We need the left-hand long member of a wheeled machine base, 300 a year. The base is 945 mm long outside, and its front and rear members are 50 mm square. Measure from the base's front face and from this part's centreline.

- Below: two castor pads with M12 stems at 45 and 900 mm, 7.5 mm inboard. The stems stand 10 mm above the pads.
- Above: 50 mm square legs centred at 25 and 620 mm.
- Above: M6 fixings for sheet covers at 336.5 and 578.5 mm, both 12 mm inboard, and at 695 and 895 mm on the centreline. They can only be reached from above.
- Inboard: a motor bed joins the side face from 555 to 895 mm.

Worst load is 1.8 kN down at the 620 mm leg. The floor is hosed daily, so no open ends may catch water.

The part is a beam between two castors 855 mm apart. The leg's 1.8 kN, 575 mm from the front castor, gives 1,800 × 575 × 280 / 855 = 339 N m. A 50 × 50 × 3 mm tube in 304 stays below 50 MPa, even beside a cover hole, and it matches the front and rear members.

Both ends are sawn at 45°, 945 mm long outside and 845 mm inside. The mitred corners leave no open tube ends once welded.

The top wall has four 9 mm holes for M6 blind rivet nuts, because nobody can hold a nut inside the tube. The bottom wall has two 13 mm holes that give the castor stems room. Each hole goes through one wall only.

The part in CadQuery (millimetres):

```python
"""Left rail. The origin is the middle of the tube: the base's front face is x = -472.5, +y points outboard and +z up."""

import math
import cadquery as cq

TUBE, TUBE_WALL, TUBE_R = 50, 3, 4
BASE_W, BASE_L = 640, 945
PAD_W = 65
PAD_L = 90
STEM_HOLE = 13
RAIL_X = (BASE_W - TUBE) / 2
LENGTH = 645
SHEET = 1.5  # covers; their bend radius too
CABINET_L = BASE_L - LENGTH
PANEL_SCREW_PITCH = 200
RIVET_HOLE = 9
COVER_FRONT = 320
COVER_L = 272
COVER_SCREW_X, COVER_SCREW_PITCH = 283, 242
COVER_Y, CABINET_Y = COVER_FRONT + SHEET + COVER_L / 2, LENGTH + CABINET_L / 2
RAIL_HOLES = [(COVER_SCREW_X, COVER_Y + s * COVER_SCREW_PITCH / 2) for s in (-1, 1)] + [(RAIL_X, CABINET_Y + s * PANEL_SCREW_PITCH / 2) for s in (-1, 1)]


def tube(length, start, end):
    """Square tube along x, mitred so that its +y side is the long one."""
    inside = TUBE - 2 * TUBE_WALL
    outer = cq.Workplane("XY").box(length + 2 * TUBE, TUBE, TUBE).edges("|X").fillet(TUBE_R)
    bore = cq.Workplane("XY").box(length + 2 * TUBE, inside, inside).edges("|X").fillet(TUBE_R - TUBE_WALL)
    a, b = (TUBE * math.tan(math.radians(mitre)) for mitre in (start, end))
    mitred = (
        cq.Workplane("XY")
        .polyline([
            (-length / 2 - a, TUBE),
            (length / 2 + b, TUBE),
            (length / 2 - b, -TUBE),
            (-length / 2 + a, -TUBE),
        ])
        .close()
        .extrude(TUBE, both=True)
    )
    return outer.cut(bore).intersect(mitred)


def rail_holes(side):
    return [(side * (BASE_L / 2 - y), x - RAIL_X) for x, y in RAIL_HOLES]


STEM_HOLES = [(s * (BASE_L - PAD_L) / 2, (TUBE - PAD_W) / 2) for s in (-1, 1)]
side = -1

rail = (
    tube(BASE_L - TUBE, 45, 45)
    .copyWorkplane(cq.Workplane("XY", origin=(0, 0, TUBE / 2)))
    .pushPoints(rail_holes(side))
    .circle(RIVET_HOLE / 2)
    .cutBlind(-(TUBE_WALL + 1))
    .copyWorkplane(cq.Workplane("XY", origin=(0, 0, -TUBE / 2)))
    .pushPoints(STEM_HOLES)
    .circle(STEM_HOLE / 2)
    .cutBlind(TUBE_WALL + 1)  # room for the castors' stems
)

result = rail
```
